- Closes one end of an air cylinder of 22.2 mm bore and lets the piston rod through.
- Datum: the cap's inner face at z = 0, z pointing out of the cylinder.
- Its seat in the body is 24 mm wide, from a step at z = −0.15 to z = 4.7; a 30° cone then widens to 24.8 mm at z = 5.4, where a 25 mm mouth begins.
- A circlip for that mouth bears on the cap at z = 5.9; its lugs reach in to 8.6 mm from the axis.
- The rod is 7.96 mm thick and may move 0.17 mm sideways.
- Air arrives through a 2 mm hole in the seat's wall at z = 1.9, at any angle, and must reach the cylinder.
- A 14 mm cushion washer strikes the inner face with 267 N.
- The jaw comes as near as z = 10.3.
- 7 bar, 5 to 60 °C, dust outside; 1,200 needed yearly.

Air may arrive at any angle, so a ring groove, 17 mm in diameter and 1.6 mm wide, runs round the cap at z = 1.7. Three 2 mm holes lead from it through the inner face, 9.8 mm from the axis, where the cushion washer cannot cover them. The cap then needs no turning to a mark.

It is turned from 6061-T6, with rim, bore and grooves in one chucking so that they run true, and hard anodised. The body is 23.88 mm wide, 0.12 mm under its seat. An O-ring at z = 3.9 seals it, outside the air entry.

The rod hole is 8.4 mm: 0.22 mm of room all round, against 0.17 mm of movement. Two O-rings seal the rod, in grooves at z = 2.4 and 6.1. The outer one needs more length than the 5.9 mm rim gives, so a 13.5 mm boss carries it out to 8.7 mm, inside the circlip's lugs and 1.6 mm short of the jaw.

The model, in CadQuery:

```python
"""Cylinder cap. The nose lies on z = 0. Air comes in by the ring groove and leaves through the nose, however the cap is turned."""

import math
import cadquery as cq

BODY_L = 56
STROKE = 12.7  # of each jaw
LEAD = 0.3  # lead-in of bores, pockets and spigots
SMALL_LEAD = 0.2  # on narrow lands
SEAL_SLOPE = math.tan(math.radians(30))  # of the lead-ins that a seal passes
BODY_END = BODY_L / 2
PILOT_D = 8
PISTON_BOSS = 0.8
PISTON_HEAD_L = 4.1
PISTON_BACK = PISTON_BOSS + PISTON_HEAD_L
ROD_D = PILOT_D - 0.04
ROD_BORE = 8.4  # the load on the jaw's finger moves the rod up to 0.17 aside here
BUMPER_L = 1.5
ROD_GROOVE = (10.9, 2.5)
CAP_GROOVE = (22.4, 1.3)
CAP_Y = PISTON_BACK + BUMPER_L + STROKE
CAP_SEAT_D = 24
CAP_MOUTH_DEPTH = 3.5
CAP_LEAD_D = 24.8  # of the lead-in from mouth to seat
CAP_LEAD = (CAP_LEAD_D - CAP_SEAT_D) / 2 / SEAL_SLOPE
CAP_FIT = 0.12  # the hard coat on cap and seat takes 0.05 of this
CAP_D, CAP_FLANGE_D = CAP_SEAT_D - CAP_FIT, CAP_LEAD_D - CAP_FIT
CAP_PLAY = 0.15  # to the step in the bore; the air holds the cap against its circlip
CAP_SEAT_DEPTH = BODY_END - CAP_Y + CAP_PLAY
CAP_FLANGE_Z = CAP_SEAT_DEPTH - CAP_MOUTH_DEPTH
CAP_RIM_L = 5.9  # leaves DIN 472's edge of 1.8 outside the circlip
CAP_L = 8.7
CAP_BOSS_D = 13.5
CAP_AIR_GROOVE, CAP_AIR_Z = (17, 1.6), 1.7
CAP_AIR_HOLES, CAP_AIR_R = 3, 9.8
CAP_SEAL_Z = 3.9  # beyond the air drilling, with 1.35 of rim between it and the circlip
ROD_SEAL_Z = (2.4, 6.1)
AIR_D = 2


def turned(*corners):
    """A solid of revolution about z through (diameter, z) corners."""
    return (
        cq.Workplane("XZ")
        .polyline([(d / 2, z) for d, z in corners])
        .close()
        .revolve(360, (0, 0, 0), (0, 1, 0))
    )


def groove(size, z, rim):
    """The ring that a groove (diameter, width), centred on z, takes out as far as the diameter rim."""
    d, width = size
    return turned((d, z - width / 2), (rim, z - width / 2), (rim, z + width / 2), (d, z + width / 2))


cap = turned(
    (ROD_BORE + 2 * LEAD, 0),
    (CAP_D - 2 * SMALL_LEAD, 0),
    (CAP_D, SMALL_LEAD),
    (CAP_D, CAP_FLANGE_Z - CAP_LEAD),
    (CAP_FLANGE_D, CAP_FLANGE_Z),
    (CAP_FLANGE_D, CAP_RIM_L),
    (CAP_BOSS_D, CAP_RIM_L),
    (CAP_BOSS_D, CAP_L - LEAD),
    (CAP_BOSS_D - 2 * LEAD, CAP_L),
    (ROD_BORE + 2 * LEAD, CAP_L),
    (ROD_BORE, CAP_L - LEAD),
    (ROD_BORE, LEAD),
)
cap = cap.cut(groove(CAP_GROOVE, CAP_SEAL_Z, CAP_SEAT_D))
cap = cap.cut(groove(CAP_AIR_GROOVE, CAP_AIR_Z, CAP_SEAT_D))
for z in ROD_SEAL_Z:
    cap = cap.cut(groove(ROD_GROOVE, z, ROD_D))

air_holes = (
    cq.Workplane("XY")
    .polarArray(CAP_AIR_R, 0, 360, CAP_AIR_HOLES)
    .circle(AIR_D / 2)
    .extrude(CAP_AIR_Z)
)
result = cap.cut(air_holes)
```
